Heights are from the end face of a BT40 tool holder, up towards the drawbar.

- Job: joins the holder to a machine's drawbar and passes coolant through its middle.
- Holder: M16 x 2 hole, 28 mm deep; first 6 mm bored 17 H7, mouth chamfered 0.3 to 0.8 mm. End face 25 mm across, which sets the height.
- Gripper: 45° shoulder, outer edge at +28 mm; knob 15 mm, top at +35 mm; neck 10 mm, clear from +13 mm. Fingers slide on the knob.
- Seal: carries a 14 x 1.5 O-ring that seals in the 17 mm bore.
- Spanner: 19 mm, 70 N·m, giving 22 kN of preload.
- Pull: 14 kN at every tool change, 35 kN once without yielding.
- Coolant: water-based, 20 l/min at 70 bar, losing 10 bar at most.
- Speed: 12,000 rpm, balanced.
- Quantity: 8,000 a year.

The neck governs. A 4 mm bore loses about 5 bar at 20 l/min and leaves 66 mm² of steel, so 14 kN gives 212 MPa and 35 kN gives 530 MPa.

Sliding fingers need a hard skin and repeated pulls need a tough core, hence case-hardened 20MnCr5. It is turned from bar, because the neck lies between two larger diameters. Both bore mouths are 60° centres, so knob, neck, pilot and seat are ground on one axis.

- **Neck foot:** a 10.5 mm step stops the wheel above a 4 mm fillet.
- **Flange:** 23 mm across, bearing from 19 to 21.4 mm; preload presses on it with 290 MPa. Two opposite flats, 18.9 mm apart, end 1.8 mm above the seat and leave it whole.
- **Undercut:** clears the wheel's corner and the holder's edge.
- **Seal groove:** 14.6 mm root, 2 mm wide, for 18% squeeze; 0.5 mm corner radii because preload passes through.
- **Thread end:** a 13 mm relief for the tool's run-out and a 13 mm nose to guide entry.

The part in build123d (millimetres):

```python
"""Stud. Heights count from its nose, up towards the drawbar; the holder's end face is at SEAT_Z."""

from math import radians, tan
from build123d import *

LENGTH = 60
SEAT_Z = 25
THREAD_D = 16
PITCH = 2
THREAD_ANGLE = 60
THREAD_TURNS = 8
CREST_D = THREAD_D - 0.04
ROOT_D = 13.5
ROOT_WIDTH = 0.35
CORE_D = 13  # nose and relief, just under the root
NOSE_LENGTH = 2.5
NOSE_R = 0.4
RELIEF_Z = 17.5
RELIEF_R = 0.8
PILOT_D = 17 - 0.01
PILOT_Z = 19.5
PILOT_CHAMFER = 0.5
UNDERCUT_WIDTH = 0.9  # along the pilot
UNDERCUT_ANGLE = 50  # to the pilot
UNDERCUT_SLOPE = 3  # to the seat
UNDERCUT_R = 0.5
SEAT_D = 19  # the seat bears from here outward
GROOVE_Z = 22.4
GROOVE_WIDTH = 2
GROOVE_D = 14.6
GROOVE_R = 0.5  # the root carries the thread's preload
GROOVE_CHAMFER = 0.25
COLLAR_D = 23
COLLAR_TOP_Z = 27
COLLAR_ANGLE = 40
COLLAR_TOP_R = 0.5
COLLAR_R = 0.8
FLANGE_D = 22.4
FLANGE_TOP_Z = 30.9
FLANGE_SLOPE = 5
RIM_R = 1
ACROSS_FLATS = 19 - 0.1
FLAT_FLOOR_Z = 26.8
FLAT_TOP_Z = 30.4
FLAT_R = 0.5
NECK_D = 10
FOOT_D = 10.5
FOOT_TOP_Z = 36
FOOT_R = 4
STEP_ANGLE = 45
STEP_R = 0.5
KNOB_D = 15
SHOULDER_Z = SEAT_Z + 28
SHOULDER_ANGLE = 45
SHOULDER_R = 1
BAND_HEIGHT = 3
LEAD_ANGLE = 30
TOP_R = 0.8
BORE_D = 4  # straight through
CENTRE_D = 6  # the same in the nose
CENTRE_ANGLE = 60
THREAD_CHAMFER = (CREST_D - CORE_D) / 2
PILOT_TOP_Z = SEAT_Z - UNDERCUT_WIDTH
RAMP, DISH = tan(radians(UNDERCUT_ANGLE)), tan(radians(UNDERCUT_SLOPE))
UNDERCUT_Z = PILOT_TOP_Z + (UNDERCUT_WIDTH + (SEAT_D - PILOT_D) / 2 * DISH) / (1 - RAMP * DISH)  # where its flanks meet
UNDERCUT_D = PILOT_D - 2 * (UNDERCUT_Z - PILOT_TOP_Z) * RAMP
COLLAR_EDGE_Z = COLLAR_TOP_Z - (COLLAR_D - FLANGE_D) / 2 / tan(radians(COLLAR_ANGLE))
FOOT_Z = FLANGE_TOP_Z + (FLANGE_D - FOOT_D) / 2 * tan(radians(FLANGE_SLOPE))
NECK_Z = FOOT_TOP_Z + (FOOT_D - NECK_D) / 2 / tan(radians(STEP_ANGLE))
NECK_TOP_Z = SHOULDER_Z - (KNOB_D - NECK_D) / 2 / tan(radians(SHOULDER_ANGLE))
BAND_TOP_Z = SHOULDER_Z + BAND_HEIGHT
TOP_D = KNOB_D - 2 * (LENGTH - BAND_TOP_Z) * tan(radians(LEAD_ANGLE))
OUTLINE = {
    "nose": (CORE_D, 0, NOSE_R),
    "nose top": (CORE_D, NOSE_LENGTH, 0),
    "thread start": (CREST_D, NOSE_LENGTH + THREAD_CHAMFER, 0),
    "thread end": (CREST_D, RELIEF_Z - THREAD_CHAMFER, 0),
    "relief": (CORE_D, RELIEF_Z, RELIEF_R),
    "relief top": (CORE_D, PILOT_Z, RELIEF_R),
    "pilot end": (PILOT_D - 2 * PILOT_CHAMFER, PILOT_Z, 0),
    "pilot": (PILOT_D, PILOT_Z + PILOT_CHAMFER, 0),
    "pilot top": (PILOT_D, PILOT_TOP_Z, 0),
    "undercut": (UNDERCUT_D, UNDERCUT_Z, UNDERCUT_R),
    "seat": (SEAT_D, SEAT_Z, 0),
    "seat edge": (COLLAR_D, SEAT_Z, COLLAR_R),
    "collar": (COLLAR_D, COLLAR_EDGE_Z, COLLAR_TOP_R),
    "collar top": (FLANGE_D, COLLAR_TOP_Z, COLLAR_TOP_R),
    "rim": (FLANGE_D, FLANGE_TOP_Z, RIM_R),
    "foot": (FOOT_D, FOOT_Z, FOOT_R),
    "foot top": (FOOT_D, FOOT_TOP_Z, 0),
    "neck": (NECK_D, NECK_Z, STEP_R),
    "neck top": (NECK_D, NECK_TOP_Z, SHOULDER_R),
    "shoulder": (KNOB_D, SHOULDER_Z, 0),
    "band top": (KNOB_D, BAND_TOP_Z, 0),
    "top": (TOP_D, LENGTH, TOP_R),
}


def thread_groove():
    """One turn of the thread's groove."""
    root, outer = ROOT_D / 2, THREAD_D / 2
    narrow = ROOT_WIDTH / 2
    wide = narrow + (outer - root) * tan(radians(THREAD_ANGLE / 2))
    with BuildPart() as turn:
        with BuildLine():
            helix = Helix(pitch=PITCH, height=PITCH, radius=root)
        with BuildSketch(Plane.XZ):
            Polygon((root, -narrow), (outer, -wide), (outer, wide), (root, narrow), align=None)
        sweep(path=helix, is_frenet=True)
    return turn.part


turn = thread_groove()
with BuildPart() as stud:
    # Turned body
    with BuildSketch(Plane.XZ) as section:
        Polygon((0, 0), *[(d / 2, z) for d, z, _ in OUTLINE.values()], (0, LENGTH), align=None)
        for d, z, radius in OUTLINE.values():
            if radius:
                fillet(section.vertices().sort_by_distance((d / 2, z))[0], radius)
    revolve(axis=Axis.Z)

    # Seal groove, its edges broken so that they don't cut the ring
    with BuildSketch(Plane.XZ) as groove:
        with Locations((GROOVE_D / 2, GROOVE_Z)):
            Rectangle((PILOT_D - GROOVE_D) / 2, GROOVE_WIDTH, align=(Align.MIN, Align.CENTER))
        fillet(groove.vertices().group_by(Axis.X)[0], GROOVE_R)
    revolve(axis=Axis.Z, mode=Mode.SUBTRACT)
    lips = stud.edges(Select.LAST).filter_by(GeomType.CIRCLE).group_by(SortBy.RADIUS)[-1]
    chamfer(lips, GROOVE_CHAMFER)

    # Coolant bore, with a centre at each end
    with Locations(Plane.XY.offset(LENGTH), Plane.YX):
        CounterSinkHole(BORE_D / 2, CENTRE_D / 2, counter_sink_angle=CENTRE_ANGLE)

    # Two spanner flats, each with a round root and a chamfered top edge
    x = ACROSS_FLATS / 2
    run = COLLAR_D / 2 - x
    with BuildSketch(Plane.XZ) as flat:
        Polygon((x, FLAT_TOP_Z), (x, FLAT_FLOOR_Z), (x + run, FLAT_FLOOR_Z),
                (x + run, FLAT_TOP_Z + run), (x - run, FLAT_TOP_Z + run), align=None)
        fillet(flat.vertices().sort_by_distance((x, FLAT_FLOOR_Z))[0], FLAT_R)
        mirror(about=Plane.YZ)
    extrude(amount=COLLAR_D / 2, both=True, mode=Mode.SUBTRACT)

    # Thread, running out into nose and relief
    with Locations(*[(0, 0, PITCH * (n + 1)) for n in range(THREAD_TURNS)]):
        add(turn, mode=Mode.SUBTRACT)

result = stud.part
```
